Central body of a folding six-rotor spray drone. It carries arms, tank, battery and landing gear, and houses the electronics. Datum: x right, y forward, z from the ground, mm.
- Upright arm mounts at (±123,196,540), facing 17° forward; (±123,-175,601), 21° aft; (0,276,540); (0,-246.5,601). Worst moment 92.7 N m.
- Each mount, measured toward the fold side (aft, forward, down, down) and along the hinge: M5 screws (-8,±11.5), (9,±16.5); 4 mm pegs (-2,±24); 18 mm connector (5,0).
- Tank belly 176 × 148 passes at y -57 to 91; battery 172 × 116 stands behind.
- Bonded sheet lids at z 577 (front) and 638 (rear).
- Battery guides, bonded on the front lid at x ±105.5, close the rear tub's two open front ends at y -85 to -88.
- Leg and dock brackets under z 506: M5 studs at (±108.8,±97.5), (±108.8,±137.5), (±105,0.5), (±105,40.5).
- Arm clips on the flanks at (y 109, z 540.6) and (y -107, z 601.6), each with two M4 screws 24 apart along y.
- Aluminium plates bonded inside hold the nuts and studs, spread their pull and seal their holes: 41 × 56 × 5 behind each arm mount, 13.5 × 55 × 2.5 over each pair of studs, 37 × 13 × 1.5 behind each clip.
- Circuit board: M3 at (±28,141), (±28,209).
- Canopy: M3 at (±50,298.5), (±116,214), (±125,111). Rear cover: M3 at (±92,-108), (±43.5,-270), (±66.5,-191), (±159,-161), (±136.5,-208).
- Front lid: M3 at (±96.5,80), (±96.5,-75). Tail lamp: M3 at (±17,-265), z 642.
- Antenna masts: 10 mm holes at (±143.6,199.9), M3 at (±137.6,214.2), (±149.6,185.5).
- 13 mm floor openings: leads at (±82,170), (±82,200), (-104,60); breather at (-65,120).
- Rain and chemicals, IP65.
- 2,000 a year.

Six exact mounts, a sealed room and 2,000 a year point to one injection moulding. PA6-GF30 gives the stiffness. The shape is two open tubs: the front one from z 506 to 577, the rear one from 567 to 638. Rails 30 mm wide join them past the tank and leave the bay 180 mm wide.

Each tub is 71 mm deep, so 92.7 N m becomes 1.3 kN of push and pull between its floor and the bonded lid. Walls are 3.5 mm and the lids' flanges 4.4.

The walls have 0.5° of draft, but the arm mounts must stand upright, so slides form them. The holes in the nose and tail mounts are moulded. Those in the four side mounts lie aslant to their slides' travel and are drilled in a jig, as are the clips' holes.

Low ribs stiffen the front floor, and the board stands on posts 8 mm high. M3 screws get seats for brass inserts, 4 mm wide and 5.5 deep; in the 4.4 mm flanges they run right through, which still holds an insert 4 mm long. Over the side mounts the slides' roofs rise 1° outward and thin the flange, to 3.9 mm at (±159,-161); the insert there ends 0.1 mm proud underneath, clear of the arm mount.

CAD program (CadQuery, mm):

```python
"""Body frame."""

from math import cos, radians, sin, tan
import cadquery as cq

DRAFT = 0.5
M4_CLEAR = 4.5
M5_CLEAR = 5.5
INSERT_D = 4
INSERT_HOLE_L = 5.5
LOW_Z, HIGH_Z = 540, 601  # axes of the three front and the three rear arms; a motor 96 across on the hanging nose arm stays 25 off the ground
FRONT_ROOT = (176.5, 212)
FRONT_SWEEP = 17
REAR_ROOT = (175, -195)
REAR_SWEEP = 21
NOSE_ROOT = 332
TAIL_ROOT = -302.5
STUB_BASE = 56
CAST_DRAFT = 1
STUB_BOLTS = [(y, side * z) for y, z in ((-8, 11.5), (9, 16.5)) for side in (1, -1)]
STUB_PEGS = [(-2, 24), (-2, -24)]
STUB_PEG_HOLE = 4.2
LEAD_Y = 5
ROOT_HOLE = 18
FLOOR_HOLE = 13
WALL, FLANGE_T = 3.5, 4.4
LOW_FLOOR, LOW_DECK, HIGH_FLOOR, HIGH_DECK = LOW_Z - 34, LOW_Z + 37, HIGH_Z - 34, HIGH_Z + 37
RAIL_IN, RAIL_OUT, RAIL_END, BAY_FRONT = 90, 120, -152, 94
WELL_HALF = 87.5
WELL_BACK = -183
LIMB_OUT, LIMB_FRONT, LIMB_LEAN = 123.5, -88, 3
SEAT, SEAT_NOTCH = (-26.5, 31), 32.5  # across a stub's seat
CANOPY_RIM = [(0, 320), (89, 293), (134, 185), (130, BAY_FRONT)]
FRONT_EAR = [(113.5, 234), (162, 240), (169.5, 236), (184.5, 185), (132, 144.5)]
WING = [(124, -127), (187, -172), (167.5, -220.5), (124, -219)]
TAIL_RIM = [(63, -249), (57, -272), (2, -285.5)]
CANOPY_SCREWS = [((50, 298.5), 73), ((116, 214), 23), ((125, 111), 0)]  # place, and the way to the nearest edge
COVER_NOTCHES = [((92, -108), 180), ((43.5, -270), -76)]
COVER_POCKETS, COVER_WELLS = [((66.5, -191), 90), ((159, -161), 55)], [((136.5, -208), -90)]
COVER_SCREWS = COVER_NOTCHES + COVER_POCKETS + COVER_WELLS
ANTENNA_HOLE, ANTENNA_HOLE_D, ANTENNA_SCREWS = (-35, 2), 10, [(-36.5, -13.5), (-33.5, 17.5)]  # pilot hole and screws of an RTK antenna's mast
DECK_SCREWS = [(96.5, 80), (96.5, -75)]
FLOOR_GROMMETS, BREATHER = [(-82, 170), (82, 170), (-104, 60)], (-65, 120)  # for the leads of pump, flow meter and compass
ANTENNA_ENTRY = (82, 200)  # a blind grommet in the floor behind each ear takes an antenna's lead with its SMA plug
CLIP_FRONT_Y = 109
CLIP_REAR_Y = -107
CLIP_REACH = 65.5
CLIP_SCREW_Y = 12
LAMP_Y = -265
LAMP_SCREW_X = 17
LAMP_BOSS_H = 4
SKID_X = 272
FOAM_D = 37
SKID_Z = FOAM_D / 2
LEG_Y = 117.5
LEG_LEAN = 18.3
LEG_TOP = (LOW_FLOOR - SKID_Z) / cos(radians(LEG_LEAN))  # along the leg, from the skid's axis
LEG_TOP_X = SKID_X - LEG_TOP * sin(radians(LEG_LEAN))
SOCKET_BOLT = (-2, 20)
STUD_PLATE = (13.5, 55)
STUD_PAD = 1
TANK_PARTING = 20.5
STAY_X = 107
BOARD_Y = 175
BOARD_BOSS_H = 8
BOARD_SCREWS = [(x, y) for x in (-28, 28) for y in (-34, 34)]
BOARD_Z = LOW_FLOOR + WALL + BOARD_BOSS_H


def slope(angle):
    return tan(radians(angle))


def whole(half):
    """A right half's outline, and its mirror image."""
    return [*half, *[(-x, y) for x, y in reversed(half) if x]]


def pair(points):
    return [(side * x, y) for x, y in points for side in (1, -1)]


def oblong(x0, x1, y0, y1):
    return [(x0, y0), (x1, y0), (x1, y1), (x0, y1)]


def inset(outline, by):
    """The outline with every side moved inward."""
    corners = [cq.Vector(*p) for p in outline]
    sense = 1 if sum(a.cross(b).z for a, b in zip(corners, corners[1:] + corners[:1])) > 0 else -1
    moved = []
    for before, here, after in zip(corners[-1:] + corners, corners, corners[1:] + corners[:1]):
        m, n = (cq.Vector(0, 0, sense).cross(side).normalized() for side in (here - before, after - here))
        moved.append(here + (m + n) * (by / (1 + m.dot(n))))
    return [(p.x, p.y) for p in moved]


def spanned(near, far):
    """The solid between two outlines of as many corners."""
    sides = [[near[k - 1], near[k], far[k], far[k - 1]] for k in range(len(near))]
    faces = [cq.Face.makeFromWires(cq.Wire.makePolygon(corners, close=True)) for corners in (near, far, *sides)]
    return cq.Workplane(obj=cq.Solid.makeSolid(cq.Shell.makeShell(faces)))


def prism(outline, z0, z1, draft=0):
    """An outline drawn at z0 and carried to z1, narrowing by the draft."""
    far = inset(outline, abs(z1 - z0) * slope(draft))
    return spanned([cq.Vector(x, y, z0) for x, y in outline], [cq.Vector(x, y, z1) for x, y in far])


def posts(d, z0, z1, draft, places):
    """Round posts or holes of diameter d at z0, narrowing to z1 by the draft."""
    length = abs(z1 - z0)
    cone = cq.Solid.makeCone(d / 2, d / 2 - length * slope(draft), length, cq.Vector(0, 0, z0), cq.Vector(0, 0, 1 if z1 > z0 else -1))
    return cq.Workplane("XY").pushPoints(places).eachpoint(lambda at: cone.moved(at))


def side_stub(root, sweep, z, side):
    """Where a side stub sits: a front one sweeps forward and folds aft, a rear one the other way."""
    ahead = 1 if root[1] > 0 else -1
    outward = cq.Vector(side * cos(radians(sweep)), ahead * sin(radians(sweep)), 0)
    return cq.Plane((side * root[0], root[1], z), outward, (0, 0, -side * ahead))


def plan(stub, x, y):
    point = stub.toWorldCoords((x, y, 0))
    return point.x, point.y


def seat_plane(stub):
    """A stub's seat on the frame, level and facing outward."""
    return cq.Plane(stub.toWorldCoords((-STUB_BASE, 0, 0)), cq.Vector(0, 0, 1).cross(stub.xDir), stub.xDir)


STUBS = {
    "front right": side_stub(FRONT_ROOT, FRONT_SWEEP, LOW_Z, 1),
    "front left": side_stub(FRONT_ROOT, FRONT_SWEEP, LOW_Z, -1),
    "rear right": side_stub(REAR_ROOT, REAR_SWEEP, HIGH_Z, 1),
    "rear left": side_stub(REAR_ROOT, REAR_SWEEP, HIGH_Z, -1),
    "nose": cq.Plane((0, NOSE_ROOT, LOW_Z), (0, 1, 0), (-1, 0, 0)),
    "tail": cq.Plane((0, TAIL_ROOT, HIGH_Z), (0, -1, 0), (1, 0, 0)),
}
SIDE_ARMS, END_ARMS = list(STUBS)[:4], list(STUBS)[4:]


def notch(at, wall, across, half=4.5):
    """Corners of a niche in a wall that runs along y (across: along x), which leaves a screw's insert outside the tub."""
    x, y = at
    if across:
        return [(x - half, wall), (x - half, y - half), (x + half, y - half), (x + half, wall)]
    return [(wall, y - half), (x + half, y - half), (x + half, y + half), (wall, y + half)]


def seat_line(name):
    return [plan(STUBS[name], -STUB_BASE, y) for y in (SEAT[0] - 3.5, SEAT[1] + 2)]


NOSE_SEAT, TAIL_SEAT, COLLAR_FRONT = NOSE_ROOT - STUB_BASE, TAIL_ROOT + STUB_BASE, -80
LOW_TUB = whole([(SEAT_NOTCH, NOSE_SEAT), (SEAT_NOTCH, 296), (80, 282), *seat_line("front right"), (RAIL_OUT, 150), (RAIL_OUT, RAIL_END), (RAIL_IN, RAIL_END),
                 *notch(COVER_NOTCHES[0][0], RAIL_IN, False, 5.3), *notch(DECK_SCREWS[1], RAIL_IN, False), *notch(DECK_SCREWS[0], RAIL_IN, False), (RAIL_IN, BAY_FRONT)])
HIGH_TUB = whole([*notch(COVER_POCKETS[0][0], WELL_BACK, True), (WELL_HALF, WELL_BACK), *notch(COVER_NOTCHES[0][0], WELL_HALF, False), (WELL_HALF, COLLAR_FRONT), (LIMB_OUT, COLLAR_FRONT),
                  (LIMB_OUT, -130), *reversed(seat_line("rear right")), (105, -217.5), (58, -239), (53, -262), (SEAT_NOTCH, -263.5), (SEAT_NOTCH, TAIL_SEAT)])
LOW_FLANGE = whole([*CANOPY_RIM[:2], *FRONT_EAR, CANOPY_RIM[3]])
COVER_RIM = whole([(WELL_HALF, WELL_BACK), (WELL_HALF, LIMB_FRONT), (WING[0][0], LIMB_FRONT), *WING, *TAIL_RIM])
EAR_WALLS = [((100, 232.3), FRONT_EAR[1], LOW_DECK), ((152, 159.9), (118, 133.7), LOW_DECK), ((155, -220.1), (102.5, -218.3), HIGH_DECK)]
CLIP_DROOP = CLIP_REACH * slope(DRAFT)  # the clips stand on drafted walls
CLIP_SEATS = [cq.Plane((side * (x - (deck - z - CLIP_DROOP) * slope(DRAFT)), y, z + CLIP_DROOP), (0, 1, 0), (side, 0, -slope(DRAFT)))
              for x, y, z, deck in ((RAIL_OUT, CLIP_FRONT_Y, LOW_Z, LOW_DECK), (LIMB_OUT, CLIP_REAR_Y, HIGH_Z, HIGH_DECK)) for side in (1, -1)]
ANTENNA_PLACES = [plan(STUBS[name], *at) for name in ("front right", "front left") for at in ANTENNA_SCREWS]
ANTENNA_HOLES = [plan(STUBS[name], *ANTENNA_HOLE) for name in ("front right", "front left")]
CANOPY_PLACES = pair([at for at, _ in CANOPY_SCREWS])
COVER_PLACES = pair([at for at, _ in COVER_SCREWS])
BOARD_PLACES = [(x, BOARD_Y + y) for x, y in BOARD_SCREWS]
LAMP_PLACES = pair([(LAMP_SCREW_X, LAMP_Y)])
STUD_PLATE_PLACES = pair([(x + SOCKET_BOLT[0], y) for x, y in ((LEG_TOP_X, LEG_Y), (LEG_TOP_X, -LEG_Y), (STAY_X, TANK_PARTING))])
STUD_PLACES = [(x, y + way * SOCKET_BOLT[1]) for x, y in STUD_PLATE_PLACES for way in (1, -1)]
STUD_SEAT = LOW_FLOOR + WALL + STUD_PAD
INSERTS = [*[(*at, LOW_DECK) for at in CANOPY_PLACES + pair(DECK_SCREWS) + ANTENNA_PLACES], *[(*at, HIGH_DECK) for at in COVER_PLACES],
           *[(*at, BOARD_Z) for at in BOARD_PLACES], *[(*at, HIGH_DECK + LAMP_BOSS_H) for at in LAMP_PLACES]]


def seat_span(name):
    """A stub's seat on its seat plane: from side to side, and from the floor to the roof."""
    stub = STUBS[name]
    way = round(seat_plane(stub).xDir.dot(stub.yDir))
    across = sorted(way * y for y in SEAT) if way else (-SEAT[1] - 0.5, SEAT[1] + 0.5)
    return (*across, LOW_FLOOR - LOW_Z, LOW_DECK - FLANGE_T - LOW_Z)


def slide_way(name):
    outward = STUBS[name].xDir
    return cq.Vector(round(outward.x), round(outward.y), 0)


def seat_room(name, reach=90):
    """The room in front of a seat, under a roof that rises outward: a slide forms it."""
    x0, x1, floor, roof = seat_span(name)
    near = [seat_plane(STUBS[name]).toWorldCoords((x, y, 0)) for x, y in oblong(x0, x1, floor - 2, roof)]
    return spanned(near, [corner + slide_way(name) * reach + cq.Vector(0, 0, rises * reach * slope(CAST_DRAFT)) for corner, rises in zip(near, (0, 0, 1, 1))])


def seat_holes(name):
    stub = STUBS[name]
    return (
        cq.Workplane(cq.Plane(stub.origin, stub.yDir, stub.xDir))
        .workplane(offset=-STUB_BASE)
        .pushPoints([(LEAD_Y, 0)]).circle(ROOT_HOLE / 2)
        .pushPoints(STUB_BOLTS).circle(M5_CLEAR / 2)
        .pushPoints(STUB_PEGS).circle(STUB_PEG_HOLE / 2)
        .extrude(-WALL - 0.8)
    )


def tubs(sunk, blend):
    """The two tubs, or the rooms that lie a depth inside them, with their floors' edges blended."""
    return [prism(inset(outline, sunk), deck, floor + sunk, DRAFT).edges("<Z").fillet(blend)
            for outline, deck, floor in ((LOW_TUB, LOW_DECK, LOW_FLOOR), (HIGH_TUB, HIGH_DECK, HIGH_FLOOR))]


def over_low_deck():
    """All that lies above the low deck and ahead of the limbs' open ends."""
    top = HIGH_DECK + 100
    low_y, top_y = (LIMB_FRONT - (z - HIGH_DECK) * slope(LIMB_LEAN) for z in (LOW_DECK, top))
    return cq.Workplane("YZ").polyline([(low_y, LOW_DECK), (600, LOW_DECK), (600, top), (top_y, top)]).close().extrude(600, both=True)


floor = LOW_FLOOR + WALL
low_tub, high_tub = tubs(0, 2.5)
frame = (
    low_tub.union(high_tub)
    .union(prism(LOW_FLANGE, LOW_DECK, LOW_DECK - FLANGE_T, DRAFT))
    .union(prism(COVER_RIM, HIGH_DECK, HIGH_DECK - FLANGE_T, DRAFT))
)
for side in (1, -1):
    for _, y in DECK_SCREWS:  # bridges over the niches
        frame = frame.union(prism(oblong(side * RAIL_IN, side * (RAIL_IN + 13), y - 6, y + 6), LOW_DECK, LOW_DECK - FLANGE_T, DRAFT))
    for a, b, deck in EAR_WALLS:
        a, b = cq.Vector(*a), cq.Vector(*b)
        inward = (b - a).cross(cq.Vector(0, 0, 1)).normalized() * 3.2
        strip = [(side * p.x, p.y) for p in (a, b, b + inward, a + inward)]
        frame = frame.union(prism(inset(strip, 0.2), deck - 1, deck - 68, DRAFT))
for name, stub in STUBS.items():  # upright seats for the stubs
    frame = frame.union(cq.Workplane(seat_plane(stub)).polyline(oblong(*seat_span(name))).close().extrude(-2))
    frame = frame.cut(seat_room(name))
for room in tubs(WALL, 1.5):
    frame = frame.cut(room)
frame = frame.cut(over_low_deck())
for name in END_ARMS:
    frame = frame.cut(seat_holes(name))

frame = frame.union(posts(8.5, floor - 1, BOARD_Z, 1, BOARD_PLACES))
for y in sorted({y for _, y in BOARD_PLACES}):  # floor ribs
    frame = frame.union(prism(oblong(-70, 70, y - 1.2, y + 1.2), floor - 1, floor + 4, 1))
for x in sorted({x for x, _ in BOARD_PLACES}):
    frame = frame.union(prism(oblong(x - 1.2, x + 1.2, BAY_FRONT + 2, NOSE_SEAT - 14), floor - 1, floor + 4, 1))
low_room = tubs(WALL - 1, 1)[0]
for at in pair([CANOPY_SCREWS[1][0]]):
    frame = frame.union(posts(7.5, floor - 1, LOW_DECK, DRAFT / 2, [at]).intersect(low_room))
for x, y in STUD_PLATE_PLACES:
    frame = frame.union(prism(oblong(-8, 8, -STUD_PLATE[1] / 2, STUD_PLATE[1] / 2), STUD_SEAT, floor - 1, -1).translate((x, y, 0)))
frame = frame.union(posts(7.5, HIGH_DECK - 1, HIGH_DECK + LAMP_BOSS_H, 1, LAMP_PLACES))

# The seats of the inserts, and the pilot holes of the antennas' masts.
insert_hole = cq.Solid.makeCylinder(INSERT_D / 2, INSERT_HOLE_L, cq.Vector(0, 0, -INSERT_HOLE_L))
frame = frame.cut(cq.Workplane("XY").pushPoints(INSERTS).eachpoint(lambda at: insert_hole.moved(at)))
frame = frame.cut(posts(ANTENNA_HOLE_D, LOW_DECK, LOW_DECK - FLANGE_T - 1, 1, ANTENNA_HOLES))

under_floor = cq.Workplane("XY", origin=(0, 0, LOW_FLOOR))
frame = frame.cut(under_floor.pushPoints([*FLOOR_GROMMETS, *pair([ANTENNA_ENTRY]), BREATHER]).circle(FLOOR_HOLE / 2).extrude(WALL))
under_floor = cq.Workplane("XY", origin=(0, 0, LOW_FLOOR))
frame = frame.cut(under_floor.pushPoints(STUD_PLACES).circle(M5_CLEAR / 2).extrude(STUD_SEAT - LOW_FLOOR))

for name in SIDE_ARMS:
    frame = frame.cut(seat_holes(name))
for seat in CLIP_SEATS:
    frame = frame.cut(
        cq.Workplane(seat).workplane(offset=1)
        .pushPoints([(-CLIP_SCREW_Y, 0), (CLIP_SCREW_Y, 0)])
        .circle(M4_CLEAR / 2)
        .extrude(-WALL - 2)
    )

result = frame
```
